Two circuit boards in a small drone are stacked on a pair of plastic posts, and one screw per post has to clamp both. This part carries the clamping force from the upper board to the lower one.

Datum: lower board's top face, post's axis.
- Upper board's underside: 3.5 mm up. It rests on this part through an ear 5 mm wide, which ends 2 mm outboard of the post's axis.
- Shell's wall: 2.5 mm outboard of the post's axis.
- Post: 2.8 mm across at its top, 3.3 mm up, and 2.87 mm at the lower board.
- Lower board: a slot 3.1 mm wide round the post, open on the outboard side.
- Screw: 1.4 mm, with a 2.7 mm head.
- It must not conduct, and is dropped on by hand either way up.
- 400,000 a year.

A plain sleeve does this. Both ends are the same, so nobody has to look which way up it goes.

The length is 3.5 mm, the gap between the boards. The post ends 0.2 mm short of the upper board, so the screw's pull goes through the sleeve and down on the lower board.

The bore is 3 mm, which slips over the post even at its thicker foot. Outside I need to bridge the 3.1 mm slot and stay within the ear's 5 mm width. 4.4 mm gives 0.65 mm of bearing on each side of the slot and a 0.7 mm wall. It stands out 0.2 mm past the ear's end, which does no harm: 0.3 mm is left to the shell's wall, and the sleeve's play on the post takes at most 0.1 mm of that.

I mould it in PA6, which insulates and is tough enough for a thin sleeve under a screw.

The part in CadQuery (millimetres):

```python
"""Board spacer."""

import cadquery as cq

BOARD_T = 0.8
BOARD_Z = 19
BOARD_TOP = BOARD_Z + BOARD_T
POST_D = 2.8
POST_PLAY = 0.2
SPACER_D = 4.4
WIFI_Z = 23.3


def make_board_spacer():
    """A sleeve on each post, through which one screw clamps both boards"""
    return (
        cq.Workplane("XY")
        .circle(SPACER_D / 2)
        .circle((POST_D + POST_PLAY) / 2)
        .extrude(WIFI_Z - BOARD_TOP)
    )


result = make_board_spacer()
```
